This hollow shaft is the fast-turning core of a robot joint, with its motor between two bearings. We need 120 a year.

Positions run from its gear end. The gear's wave generator, bore 24, is pressed on from 0 to 12. A 6805 bearing (25 bore, 7 wide, inner ring 28.8 outside) sits from 14.5 to 21.5 and another from 54.5 to 61.5. The motor's magnet ring, bore 42.04, is bonded on from 23.5 to 49.5. Brake collars with a 24 bore are bonded from 65.1 to 72, and an encoder ring with the same bore from 72 to 75. A cable tube of 19.05 outside, which turns only with the slow output, runs right through.

The motor gives up to 2.8 N m at about 3,000 rpm. The joint is closed and dry.

Everything on the shaft must run true to the two bearings, so all seats are turned on one piece of C45. Steel also keeps its press fits against steel rings as the joint warms.

The diameter falls from the 42 magnet seat toward both ends, so each part slides on from its own side. Bearing seats are 25.012 for a light press. The wave generator gets 24.024, a firmer one. The bonded collars and encoder ring get 23.92, which leaves room for adhesive.

Beside each bearing a step of 28.5 diameter, 1 long, meets only the inner ring. Without it, the 42 body would rub on the outer ring.

The bore is 20.5 and clears the cable tube by 0.7 all round. The wall is thinnest under the collars, at 1.7. At the gear end, 2.8 N m gives only about 2 MPa, so strength doesn't set any size.

The part in CadQuery (millimetres):

```python
"""Large rotor shaft. Z runs away from the gear end, which lies at z = -48.5."""

import cadquery as cq

SHEET = 2.28
SEAT = 0.012
RUN = 0.08
bore, between = 25, 28.8
gear_top, cam_wide = -36, 12
web_top, rotor_bore, shaft_bore, plate = -27, 42, 20.5, 6
spring = (38, 0.8, 1.5)
BRAKE_SQUEEZE, COLLAR_FLANGE = 0.3, 1.7     # how far the disc spring (outside, thickness, free height) between the brake collars is squeezed; thickness of a collar's flange
MOTOR_RING_AT = 17.5
STAR_AT = MOTOR_RING_AT - COLLAR_FLANGE - SHEET

spring_seat = STAR_AT - spring[2] + BRAKE_SQUEEZE

seat, end, tail = bore + SEAT, bore - 1 + 2 * SEAT, bore - 1 - RUN
low, high = gear_top - cam_wide - 0.5, plate + MOTOR_RING_AT + 3
collar = plate + spring_seat - COLLAR_FLANGE

# corners (diameter, z)
steps = [
    (shaft_bore, low), (end, low), (end, gear_top - 0.5), (seat, gear_top - 0.5), (seat, web_top), (between - 0.3, web_top),
    (between - 0.3, web_top + 1), (rotor_bore, web_top + 1), (rotor_bore, plate - 1), (between - 0.3, plate - 1),
    (between - 0.3, plate), (seat, plate), (seat, collar), (tail, collar), (tail, high), (shaft_bore, high),
]

outer = cq.selectors.RadiusNthSelector(-1)
shaft = (
    cq.Workplane("XZ")
    .polyline([(d / 2, z) for d, z in steps])
    .close()
    .revolve(360, (0, 0), (0, 1))
    .edges(outer).chamfer(0.4)
    .faces("<Z").edges(outer).chamfer(0.4)
    .faces(">Z").edges(outer).chamfer(0.4)
)

result = shaft
```
